Two of a toy quadcopter's four rotors turn clockwise, seen from above, and this is their propeller. Heights are from the shoulder it sits on.

- Mount: a 4.2 mm shoulder, then a spigot 3.4 mm round with flats 2.8 mm apart, 7 mm high, tapped M1.6.
- Screw: M1.6 × 5, head 3.2 mm across and 1.3 high.
- Neighbouring rotors' axes are 160 mm away.
- A motor cap reaches to 0.3 mm below the shoulder. It is 19.4 mm across and centred 12.8 mm from the axis.
- Lift: 29 g at about 3,750 rpm for 4 mN m; 0.5 N at 5,000 rpm.
- It will hit walls, furniture and fingers.
- 200,000 a year, plus spares.

Lift at so low a speed asks for a large disc. At 135 mm it leaves about 25 mm to the next rotor.

Nylon is moulded because a blade must bend at a wall, not shatter. The working loads are small. At 5,000 rpm the tip runs at 35 m/s, and the pull is at most 1130 × 35² / 2 = 0.7 MPa. Near the hub, 0.25 N on a 40 mm lever bends a section 13.8 × 0.95 mm to about 5 MPa.

Each blade is widest 15 mm out, 19 mm in plan, and narrows to 10.6 mm at the tip. It thins from about 1 mm at the root to 0.62 mm. The corners are rounded.

The trailing edge hangs about 8.5 mm below the hub's top, so the blades grow from the top of a 9.5 mm hub and pass over the motor cap. The hub has a flatted socket with 0.1 mm of play and a well that sinks the screw's head.

CAD program (build123d, mm):

```python
"""Propeller CW. Its origin is on the rotor's axis at the hub's top, 9.5 mm above the shoulder."""

import math
from build123d import *

HUB_TOP_Z = 104
DRAFT = 1
FIT = 0.1
HUB_Z = 94.5
DRIVE_D, DRIVE_FLATS, DRIVE_H = 3.4, 2.8, 7
HUB_SCREW_D = 1.6
PROP_D, HUB_D, HUB_WELL_D, HUB_WELL_H = 135, 5.5, 3.5, 1.5
LEADING_Y, ROOT_FLARE, TRAILING_CORNER, TRAILING_TIP_Y, TIP_CORNER_R = -5.4, (7, 8.4), (15, 13.6), 5.2, 2
BLADE_ROWS = ((0, 0, 0, 0.024, 1.1), (7, 0, 0.22, 0.019, 0.95), (15, -0.1, 0.36, 0.014, 0.8), (28, -0.5, 0.37, 0.014, 0.7),
              (42, -1.1, 0.34, 0.015, 0.65), (56, -1.8, 0.3, 0.016, 0.62), (70, -2.5, 0.26, 0.017, 0.62), (84, -3.2, 0.22, 0.018, 0.62))
SIDES = (1, -1)


def tan(degrees):
    return math.tan(math.radians(degrees))


def post(x, y, z0, z1, d, draft=DRAFT):
    """A round post or hole of diameter d at z0, which widens toward z1 by its draft."""
    plane = Plane((x, y, z0), z_dir=(0, 0, z1 - z0))
    high = abs(z1 - z0)
    return Solid.make_cone(d / 2, d / 2 + high * tan(draft), high, plane) if draft else Solid.make_cylinder(d / 2, high, plane)


def blade_arc(row, depth, reach):
    """The arc across the blade at a row, at this share of its thickness under the upper face."""
    x, z, slope, camber, thick = row
    middle = 4 * x / (abs(x) + 5)
    return [(x, y, z - slope * y - camber * y * y - depth * thick * math.hypot(1, slope + 2 * camber * y)) for y in (middle - reach, middle, middle + reach)]


def blade_sheet(top, bottom=None, reach=12.5):
    """The twisted, cambered sheet of both blades, between two depths; with one depth, all that lies under it."""
    sections = []
    for row in [(-x, z, -slope, *rest) for x, z, slope, *rest in BLADE_ROWS[:0:-1]] + list(BLADE_ROWS):
        upper = blade_arc(row, top, reach)
        lower = blade_arc(row, bottom, reach) if bottom else [(x, y, -40) for x, y, _ in upper]
        curves = [Edge.make_bezier(a, Vector(b) * 2 - (Vector(a) + Vector(c)) / 2, c) for a, b, c in (upper, lower)]
        sections.append(Wire([curves[0], Edge.make_line(upper[2], lower[2]), curves[1], Edge.make_line(lower[0], upper[0])]))
    return Solid.make_loft(sections)


def propeller_hub():
    return post(0, 0, HUB_Z - HUB_TOP_Z, -0.5, HUB_D, DRAFT / 2)


def drive_spigot(more, z0, z1):
    """Round with two flats."""
    with BuildPart() as drive:
        with BuildSketch(Plane.XY.offset(z0)):
            Circle((DRIVE_D + more) / 2)
            Rectangle(2 * DRIVE_D, DRIVE_FLATS + more, mode=Mode.INTERSECT)
        extrude(amount=z1 - z0)
    return drive.part


clockwise = True

tip, foot = PROP_D / 2, HUB_Z - HUB_TOP_Z
with BuildPart() as prop:
    with BuildSketch(Plane.XY.offset(foot - 5)) as plan:
        with BuildLine():
            for way in SIDES:
                root, flare, corner = ((way * x, way * y) for x, y in ((-3, -LEADING_Y), ROOT_FLARE, TRAILING_CORNER))
                Spline(root, flare, corner, tangents=((way, 0), (way, way * 0.65)))
                Polyline(corner, *((way * x, way * y) for x, y in ((tip, TRAILING_TIP_Y), (tip, LEADING_Y), (3, LEADING_Y))))
        make_face()
        fillet([v for v in plan.vertices() if abs(v.X) > ROOT_FLARE[0]], TIP_CORNER_R)
    extrude(amount=20)
    add(blade_sheet(0, 1), mode=Mode.INTERSECT)
    add(propeller_hub())
    add([drive_spigot(FIT, foot, foot + DRIVE_H), post(0, 0, foot, 0, HUB_SCREW_D + 0.2, 0), post(0, 0, -HUB_WELL_H, 1, HUB_WELL_D, 0)], mode=Mode.SUBTRACT)
    add(post(0, 0, foot + 0.5, foot, DRIVE_FLATS, 45), mode=Mode.SUBTRACT)
    if not clockwise:
        mirror(about=Plane.XZ, mode=Mode.REPLACE)

result = prop.part
```
